We need a cross plate to stand upright between the two decks of a small walking robot, one at each end of the body. It keeps the decks at their distance and stops them racking when the 5 N payload on the upper deck is pushed sideways.

Take the middle of the plate as datum. The decks' inner faces are 16 mm above and below it, and each deck is 3 mm thick. Each has two slots, 8.25 mm long across the body and 3.35 mm wide, centred 13 mm either side of the middle. The decks are screwed together elsewhere and close onto this piece. Servo leads run past both ends, so stay within 24 mm of the middle. Indoor use, dry. We need 1,000 a year.

The decks close onto this piece, so it needs no screws: tabs in their slots trap it. That makes it a flat outline, laser-cut from 3 mm extruded acrylic, which enters the 3.35 mm slots even when the sheet runs 5% thick, at 3.15 mm. Cast sheet won't do: it may be 0.7 mm over, and 3.7 mm doesn't enter.

The body of the plate is 32 mm high, so its edges bear on both decks. On each edge two tabs, 8 mm wide, run through at 13 mm either side of the middle. Over the tabs it measures 38 mm, flush with the decks' outer faces. The play along each slot is only 0.25 mm, which keeps racking small.

The width is 44 mm. That puts 5 mm of shoulder outside each tab and leaves 2 mm to the lead limit at each end. The plate also has an 8 mm centre hole with sixteen M2 clearance holes round it.

The part in OpenSCAD (millimetres):

```openscad
// End plate, drawn lying flat: y is its height in the robot, and the origin is the middle of one face.

$fn = 96;

M2_CLEAR = 2.2;
FLANGE_Z = 16;
SHEET = 3;
END_PLATE_WIDE = 44;
END_TAB = 8;
END_TAB_X = 13;
END_HOLE = 8;
END_PLATE_HOLES = [[8.5, 0], [8.5, 8], [0, 7.5], [4, 12.5], [16, 10.5]];
DECK_Z = FLANGE_Z + SHEET;

module four_ways(points) {
    for (p = points, sx = [-1, 1], sy = [-1, 1])
        translate([sx * p[0], sy * p[1]])
            children();
}

// it stands across the body, with its tabs in the top and bottom plates
module plate() {
    linear_extrude(height = SHEET)
        difference() {
            union() {
                square([END_PLATE_WIDE, 2 * FLANGE_Z], center = true);
                for (x = [-END_TAB_X, END_TAB_X])
                    translate([x, 0])
                        square([END_TAB, 2 * DECK_Z], center = true);
            }
            circle(d = END_HOLE);
            four_ways(END_PLATE_HOLES)
                circle(d = M2_CLEAR);
        }
}

plate();
```
